- Four studs under a liquid tank lock it to a robot by a 9° twist, without tools.
- Robot's deck: ABS, 3 mm thick. Each keyhole has a 15.5 mm round end and a slot 7.6 mm wide, 146 mm from the tank's axis.
- Tank: polypropylene, with bosses that end 1 mm above the deck's top when it's seated. Each has a 2.8 mm pilot hole for a 3.5 mm thread-forming screw, 19 mm long.
- The twist should pull the tank down the last bit, onto a foam seal.
- Worst load: a 50 N shove at the mist head, 690 mm above the deck, with the tank empty. It pulls up to 110 N on one stud.
- Disinfectant; several twists a week for years.
- 2,400 a year.

Moulded hooks on the tank would wear and snap in hire use, so the studs are separate, turned from stainless 303 and passivated. A worn one is changed with one screw, which goes up through a 3.8 mm bore and bites 11.8 mm into the boss.

The neck is 7 mm across, 0.3 mm free on each side in the slot. It's 4.2 mm long for 1 mm of gap and 3 mm of deck, which leaves 0.2 mm of play once the tank is seated.

The head is 14 mm across and drops through the 15.5 mm end. Its upper side is a cone from 14 to 11 mm, which catches the slot's edge while the tank is still high on its seal and draws it down. Inside the cone, a flat ring bears on the deck. The slot leaves about 34 mm² of it in contact: 110 N over that is 3.2 MPa, mild for ABS.

The model, in build123d:

```python
"""Tank stud."""

from build123d import *

ADD = Mode.ADD
LOCK_NECK_D = 7
LOCK_HEAD_D = 14


def outline(points, plane=Plane.XY):
    """A face through corners (u, v) or (u, v, radius)."""
    with BuildSketch() as sketch:
        Polygon(*[p[:2] for p in points], align=None)
        for u, v, *radius in points:
            if radius and radius[0]:
                fillet(sketch.vertices().sort_by_distance((u, v, 0))[0], radius[0])
    return plane * sketch.sketch.faces()[0]


def turned(points, mode=ADD, plane=Plane.XY, arc=(0, 360)):
    """Revolves a profile of (r, z) about the plane's z, between two bearings."""
    solid = Solid.revolve(outline(points, Plane.XZ), arc[1] - arc[0], Axis.Z)
    add(plane * (solid.rotate(Axis.Z, arc[0] - 90) if arc != (0, 360) else solid), mode=mode)


LOCK_PROFILE = [(LOCK_NECK_D / 2, 0), (LOCK_NECK_D / 2, -4.2), (5.5, -4.2), (LOCK_HEAD_D / 2, -5.7), (LOCK_HEAD_D / 2, -7.2)]  # the cone draws the tank down on its gasket
LOCK_BORE = 3.8

with BuildPart() as part:
    turned([(LOCK_BORE / 2, 0), *LOCK_PROFILE, (LOCK_BORE / 2, LOCK_PROFILE[-1][1])])

result = part.part
```
